Two rails a panel, 2,000 a year, carry an indoor panelboard's busbars and breakers. Datum: x = 0 is the face toward the bars, z = 0 the top of the two cross supports, y = 0 mid-length; mm.

The busbar stack bears on x = 0 round five M10 rods at z 45, y 0, ±355.6 and ±538.5. Its length varies, so each rail must shift 0.8 either way. The supports have M6 threads at x 19, y ±563.3 and ±598.3, tightened with a socket from above.

Breaker brackets sit at z 104 and bear on an outer face at x 81.5. Their M5 screws come at x 69.7, every 34.925 from y -576.3 to 576.3. Bracket legs stand at z 80, with M5 screws at x 39, y ±366.7 and ±506.4. A sprung shield has tabs 13.6 x 0.8 that enter the outer face at z 89.5, at any pole pitch.

Each rail bears about 17 kg of bus and 205 N of breakers, along its length.

The bars need a clamping face at x = 0, while the brackets need threads 70 mm further out and 104 mm up. One stepped section gives both: foot, web, shelf at 80 mm, upstand, and a row of tabs folded inward at the top. It is 2.5 mm galvanised steel, 1,219 mm long, punched on a turret and folded four times.

The 34 tabs have one M5 thread each. The sheet alone would give three turns, so collars are drawn 2 mm down: 4.5 mm / 0.8 = 5.6 turns. The shelf's threads have 1.5 mm collars.

The foot has slots of 10 x 6.6 mm. An M6 screw can move 2 mm each way in them, which covers the 0.8 mm asked. Notches 57 mm long in the shelf's ends let a socket down to these screws.

Slots of 14 x 4 mm at every pole pitch in the upstand take the shield's tabs.

The model, in CadQuery:

```python
"""Rail. Origin: the foot of the web's inner face, at half length."""

import cadquery as cq

CLEARANCE = {4: 4.5, 5: 5.5, 6: 6.6, 8: 9, 10: 10.5}  # ISO 273 holes, by screw
FRAME_THREAD, FIXING_THREAD = 6, 5  # of the frame's own screws; of what is screwed to box, rails and tray
BEND_R = 2
PITCH = 34.925  # one pole space, 1 3/8 in
LAST_ROW = 16  # pole spaces to each side of the middle one
STUD_Y = (LAST_ROW + 0.5) * PITCH
FRAME_T = 2.5
CROSS_TOP = 21
RAIL_L = 1219
RAIL_X, RAIL_OUT = 143, 224.5  # inner face of the web, outer face of the upstand
RAIL_FOOT, RAIL_NOTCH = 29, 57
SHELF_Z, TAB_Z = 101, 125
TAB_X, TAB_W = 212.7, 19
TAB_COLLAR, SHELF_COLLAR = 2, 1.5  # drawn down round the tapped holes
TAB_ROWS = [k + 0.5 for k in range(-LAST_ROW - 1, LAST_ROW + 1)]
RAIL_SLOT, RAIL_SLOT_Z = (14, 4), 110.5
RAIL_SCREW_X, RAIL_SCREW_Y = 162, (-13, 22)
RAIL_FOOT_SLOT = (10, CLEARANCE[FRAME_THREAD])  # the bus stacks set the rails apart; each rail may stand 2 in or out
SHELF_HOLE_X, SHELF_END_HOLES = 182, (545, 566)
SUPPORT_Z, SUPPORTS = 66, (-538.5, -355.6, 0, 355.6, 538.5)
TIE_ROD_D = 10
HEAVY_ROWS = {-1: -10.5, 1: -14.5}  # rows of the bracket legs, in pole spaces from mid-length
FRAME_RELIEF = BEND_R + 1.6 * FRAME_T

wide, tab = RAIL_OUT - RAIL_X, TAB_X - RAIL_X
shelf, top = SHELF_Z - CROSS_TOP, TAB_Z - CROSS_TOP
lip = wide - FRAME_RELIEF  # free edge of the top flange, between the tabs

# the folded sheet: its section with sharp corners, then the bends
inner = [(FRAME_T, FRAME_T), (FRAME_T, shelf - FRAME_T), (wide - FRAME_T, shelf), (wide - FRAME_T, top - FRAME_T)]
outer = [(0, 0), (0, shelf), (wide, shelf - FRAME_T), (wide, top)]
section = [
    (RAIL_FOOT, 0), *outer[:2], *inner[2:], (lip, top - FRAME_T),
    (lip, top), *reversed(outer[2:]), *reversed(inner[:2]), (RAIL_FOOT, FRAME_T),
]
rail = cq.Workplane("XZ", origin=(0, RAIL_L / 2, 0)).polyline(section).close().extrude(RAIL_L)
for r, knees in ((BEND_R, inner), (BEND_R + FRAME_T, outer)):
    for x, z in knees:
        rail = rail.edges(cq.selectors.NearestToPointSelector((x, 0, z))).fillet(r)

# a tapped tab at each pole space
tabs = cq.Workplane("XY", origin=(0, 0, top))
for k in TAB_ROWS[1:-1]:
    y = k * PITCH
    tabs = (
        tabs.moveTo(lip, y - TAB_W / 2)
        .lineTo(tab, y - TAB_W / 2)
        .threePointArc((tab - TAB_W / 2, y), (tab, y + TAB_W / 2))
        .lineTo(lip, y + TAB_W / 2)
        .close()
    )
for s in (-1, 1):  # the last ones run on to the ends of the rail
    tabs = (
        tabs.moveTo(lip, s * (STUD_Y - TAB_W / 2))
        .lineTo(tab, s * (STUD_Y - TAB_W / 2))
        .tangentArcPoint((-TAB_W / 2, s * TAB_W / 2))
        .lineTo(tab - TAB_W / 2, s * RAIL_L / 2)
        .lineTo(lip, s * RAIL_L / 2)
        .close()
    )
rail = rail.union(tabs.extrude(-FRAME_T))

# notches let a socket reach the foot screws
notches = (
    cq.Workplane("XY", origin=(0, 0, shelf))
    .pushPoints([(RAIL_FOOT / 2, s * (RAIL_L - RAIL_NOTCH) / 2) for s in (-1, 1)])
    .rect(RAIL_FOOT, RAIL_NOTCH)
    .extrude(-FRAME_RELIEF)
)
rail = rail.cut(notches)

# slots for the tabs of shields
shield_slots = (
    cq.Workplane("YZ", origin=(wide, 0, RAIL_SLOT_Z - CROSS_TOP))
    .rarray(PITCH, 1, 2 * LAST_ROW + 1, 1)
    .rect(*RAIL_SLOT)
    .extrude(-FRAME_T)
)
rail = rail.cut(shield_slots)

on_shelf = [(SHELF_HOLE_X - RAIL_X, s * y) for s in (-1, 1) for y in (*SHELF_END_HOLES, *(k * PITCH for k in HEAVY_ROWS.values()))]
for level, collar, places in ((top, TAB_COLLAR, [(tab, k * PITCH) for k in TAB_ROWS]), (shelf, SHELF_COLLAR, on_shelf)):
    spots = cq.Workplane("XY", origin=(0, 0, level)).pushPoints(places)
    rail = rail.union(spots.circle((FIXING_THREAD + FRAME_T) / 2).extrude(-FRAME_T - collar))
    holes = cq.Workplane("XY", origin=(0, 0, level)).pushPoints(places)
    rail = rail.cut(holes.circle(FIXING_THREAD / 2).extrude(-FRAME_T - collar))

on_foot = [(RAIL_SCREW_X - RAIL_X, s * (STUD_Y + y)) for s in (-1, 1) for y in RAIL_SCREW_Y]
rail = rail.cut(cq.Workplane("XY").pushPoints(on_foot).slot2D(*RAIL_FOOT_SLOT).extrude(FRAME_T))

on_web = [(y, SUPPORT_Z - CROSS_TOP) for y in SUPPORTS]
rail = rail.cut(cq.Workplane("YZ").pushPoints(on_web).circle(CLEARANCE[TIE_ROD_D] / 2).extrude(FRAME_T))

result = rail
```
